Air must not escape along the shaft of a small vane motor. Design the seal for the corner where the vane's hub meets the chamber's end wall; one goes at each end, so 1,600 a year. The vane has an 18 mm journal and, square to it, a shoulder. Take the shoulder as datum: the chamber's flat end wall is 2.2 above it. The journal leaves through an 18.4 hole in that wall. Beyond the shoulder the hub is 21 mm in diameter, and a fixed divider's lip wipes along it and must cross your seal without a step. Up to 8 bar acts from outside, and the journal's passage is vented. Vane and seal turn together through 210° at up to 840°/s. Grease is present; temperature is 5 to 60 °C. Friction should be low.

The seal has to turn with the hub and rub on the still end wall. I make it a solid nitrile ring with a 17.6 mm bore, stretched by 0.4 mm onto the journal so that it grips and doesn't slip. Its free outside is 20.8 mm. The stretch brings that to about 21.2 mm, less than 0.1 mm proud of the hub, so the divider's lip runs on with hardly a step.

It is 2.45 mm high in a 2.2 mm space, which presses it onto the wall by 0.25 mm. Only a lip 0.5 mm wide at the outer edge rubs there. From there the face is bevelled down by 1 mm toward the bore, which keeps friction low and clears the edge of the 18.4 mm hole.

The air acts on the bare outside, so pressure pushes the ring onto the journal and its lip onto the wall. The back is flat and the mould parts there, away from the lip.

The model, in CadQuery:

```python
"""Hub seal. A solid nitrile ring, stretched onto a journal, that carries the hub's round face on to the chamber's floor.
The divider's lip wipes both; air on its bare outside presses it onto the journal and its own lip onto the floor."""

import cadquery as cq

HUB_R = 10.5
JOURNAL_D = 18
SEAL_SQUEEZE = 0.25
SEAL_GROOVE_DEPTH = 2.2
HUB_LIP_W = 0.5
HUB_LIP_H = 1
HUB_STRETCH = 0.4


def turned(*profile):
    """A solid of revolution about z from corners (radius, height)."""
    return cq.Workplane("XZ").polyline(profile).close().revolve(360, (0, 0, 0), (0, 1, 0))


bore, r, top = (JOURNAL_D - HUB_STRETCH) / 2, HUB_R - HUB_STRETCH / 4, SEAL_GROOVE_DEPTH + SEAL_SQUEEZE
seal = turned((bore, 0), (r, 0), (r, top), (r - HUB_LIP_W, top), (bore, top - HUB_LIP_H))

result = seal
```
